Close the open end of a thruster's dry electronics pod, and bring its cable in. 200 m of fresh water, 2 MPa; water flows past toward the propeller.

Datum: the pod's end face, depth measured inward. The aluminium pod is 42 mm outside. Its bore is 37 mm for the first 7 mm, then tapers to 36 mm by 8.5 mm. Two opposite 3.4 mm holes for M3 screws lie 4 mm deep.

A round controller ends 32 mm deep, and your part must hold it there; a step in the pod lets it go only 0.2 mm further in. Two opposite keys on its rear face, 2.7 mm wide and 2.5 mm high, lie 13.75 to 17.25 mm from the axis and must stop it turning. Its plug, 16 x 6 x 9 mm, sticks out toward you and needs room for a turn of spare wire.

The cable comes through a bought M16 gland with a face seal, a 22 mm hexagon and 12 mm of thread. We need 60 a year.

One turned piece can seal the pod, hold the controller and seat the gland. I take 6061 aluminium, anodised, as it will touch an aluminium pod in water.

A 35.9 mm spigot reaches 32 mm in and stops against the controller; a 3 mm notch across its end takes the keys. Its bore, 29 mm wide and 24 mm deep, holds plug and spare wire.

The O-ring has a 2 mm cord. Its groove lies 10 to 12.65 mm deep, behind the screw holes, so they stay on the wet side. The root leaves 1.6 mm to the pod's bore, a 20% squeeze. The wall under it is 1.9 mm.

Water presses the cone home with 2 MPa x 1018 mm² = 2 kN, and the shoulder takes that on the pod's end, as the controller can give way by 0.2 mm. The two M3 screws only keep it in place in air.

Outside, the cone runs from 42 mm through a rounded flank to a 26 mm flat, which seats the gland's hexagon.

The part in FreeCAD (millimetres):

```python
"""Nose cone."""

import math

import FreeCAD as App
import Part
from FreeCAD import Vector

PITCH = {2: 0.4, 3: 0.5, 4: 0.7, 5: 0.8, 6: 1, 8: 1.25, 10: 1.5, 12: 1.75, 16: 2}
SIDES = (-1, 1)  # of the two opposite screws
POD_R = 21
CONE_L = 18
POD_BORE = 36
CONE_SPIGOT = 32
CONE_ROOM = (29, 24)
POD_MOUTH, POD_MOUTH_L, POD_SCREW_Z, POD_CORD, POD_GROOVE = 37, 7, 4, 2, (10, 12.65)  # the O-ring passes the screw holes untouched, and seals behind them
OVER = 1  # the cutters start this far outside the surface


def profile(corners):
    """The half section (radius, z) of a turned piece."""
    points = [Vector(c[0], 0, c[1]) for c in corners]
    turns = []  # the start, middle and end of each corner
    for i, (corner, p) in enumerate(zip(corners, points)):
        if len(corner) == 2:
            turns.append((p, p, p))
            continue
        radius = corner[2]
        a = (points[i - 1] - p).normalize()
        b = (points[(i + 1) % len(points)] - p).normalize()
        half = a.getAngle(b) / 2
        reach = radius / math.tan(half)
        middle = p + (a + b).normalize() * (radius / math.sin(half) - radius)
        turns.append((p + a * reach, middle, p + b * reach))
    edges = []
    for corner, (start, middle, end), following in zip(corners, turns, turns[1:] + turns[:1]):
        if len(corner) == 3:
            edges.append(Part.Arc(start, middle, end).toShape())
        edges.append(Part.LineSegment(end, following[0]).toShape())
    return Part.Face(Part.Wire(edges))


def holes(shape, spots, d, depth):
    """Holes at spots (origin, outward direction)."""
    for origin, way in spots:
        shape = shape.cut(Part.makeCylinder(d / 2, depth + OVER, origin + way * OVER, way * -1))
    return shape


def tapped(shape, spots, d, depth):
    """Blind tapped holes, drilled two pitches deeper than the thread."""
    shape = holes(shape, spots, d, depth)
    return holes(shape, spots, d - PITCH[d], depth + 2 * PITCH[d])


CONE_THREAD = 7
CONE_NOTCH = 3  # the speed controller's two keys lie in it
CONE_GLAND, CONE_TIP_R = 16, 13  # the thread and the seat of the lead's gland
CONE_LAND, CONE_ROOT = POD_MOUTH / 2 - 0.05, POD_BORE / 2 - 0.8 * POD_CORD  # 20% squeeze


def cone_screws(radius, z):
    return [(Vector(0, s * radius, z + POD_SCREW_Z), Vector(0, s, 0)) for s in SIDES]


r, (low, high), step = POD_BORE / 2 - 0.05, POD_GROOVE, POD_MOUTH_L - 0.5
cone = profile([(0, CONE_SPIGOT), (r - 0.5, CONE_SPIGOT), (r, CONE_SPIGOT - 0.5), (r, high), (CONE_ROOT, high), (CONE_ROOT, low), (r, low), (r, step), (CONE_LAND, step), (CONE_LAND, 0),
                (POD_R, 0), (POD_R, -9, 14), (CONE_TIP_R, -CONE_L), (0, -CONE_L)]).revolve(Vector(0, 0, 0), Vector(0, 0, 1), 360)
top = [(Vector(0, 0, CONE_SPIGOT), Vector(0, 0, 1))]
cone = holes(cone, top, *CONE_ROOM)
cone = cone.cut(Part.makeBox(CONE_NOTCH, POD_BORE, CONE_NOTCH + OVER, Vector(-CONE_NOTCH / 2, -POD_BORE / 2, CONE_SPIGOT - CONE_NOTCH)))
cone = holes(cone, top, CONE_GLAND, CONE_SPIGOT + CONE_L)
cone = tapped(cone, cone_screws(CONE_LAND, 0), 3, CONE_THREAD)

result = cone
Part.show(result)
```
